- Job: the pivot of a sprung hand clamp that holds a glass filter holder together. The jaws swing up to 21° on it at each filter change.
- Datum: the clamp's middle plane, across the pivot axis.
- Upper jaw: two side walls, 23.9 to 26.4 mm out on each side. Lower jaw: two walls, 21.0 to 23.5 mm out. All four have 6.2 mm holes in line.
- Between them lies a spring on a sleeve 41 mm long with a 6.3 mm bore. Jaws, spring and sleeve are nested first, so the pivot must pass through them from one side and then stay in.
- Load: the spring gives 3.35 N m through legs that bear 17 mm from the axis, and the glass pushes back with 70 N. Each jaw so pulls with 3,350 / 17 + 70 = 267 N, mostly on one side wall.
- Wetted with water and ethanol, then left to dry.
- 6,000 a year.

A 6 mm pin turns freely in the 6.2 mm holes and slides through the sleeve. To check its strength I put the whole 267 N on one outer wall, whose middle is 4.7 mm beyond the sleeve's end. That bends the pin to 267 × 4.7 / 21.2 = 59 MPa, which stainless steel carries easily.

I use 303 because it cuts well on an automatic lathe and withstands the washing. The 6 mm bar keeps its own diameter, so only the ends and two grooves are turned. A head would save one clip, but a turned pin would then need thicker bar.

The grooves are 5 mm across and 0.75 mm wide, for standard E-clips 0.7 mm thick. They start 26.8 mm from the middle, 0.4 mm outside the upper jaw's walls, so the clips do not pinch the hinge. They lie outside all four walls, where the pin carries no bending.

The pin is 59 mm long, which leaves almost 2 mm of metal beyond each groove. Its 0.5 mm end chamfers help it find the holes.

CAD program (CadQuery, mm):

```python
"""Hinge pin."""

import cadquery as cq

SHEET = 2.5
JAW_PLAY = 0.4
LOWER_HALF = 23.5
UPPER_HALF = LOWER_HALF + SHEET + JAW_PLAY
PIN_D = 6
ECLIP_GROOVE = 5
ECLIP_SLOT = 0.75
ECLIP_AT = UPPER_HALF + JAW_PLAY
PIN_HALF, PIN_CHAMFER = 29.5, 0.5

groove = (
    cq.Workplane("XY")
    .workplane(offset=ECLIP_AT)
    .circle(PIN_D)
    .circle(ECLIP_GROOVE / 2)
    .extrude(ECLIP_SLOT)
)

pin = (
    cq.Workplane("XY")
    .circle(PIN_D / 2)
    .extrude(PIN_HALF, both=True)
    .faces("<Z or >Z")
    .edges()
    .chamfer(PIN_CHAMFER)
    .cut(groove)
    .cut(groove.mirror("XY"))
)

result = pin
```
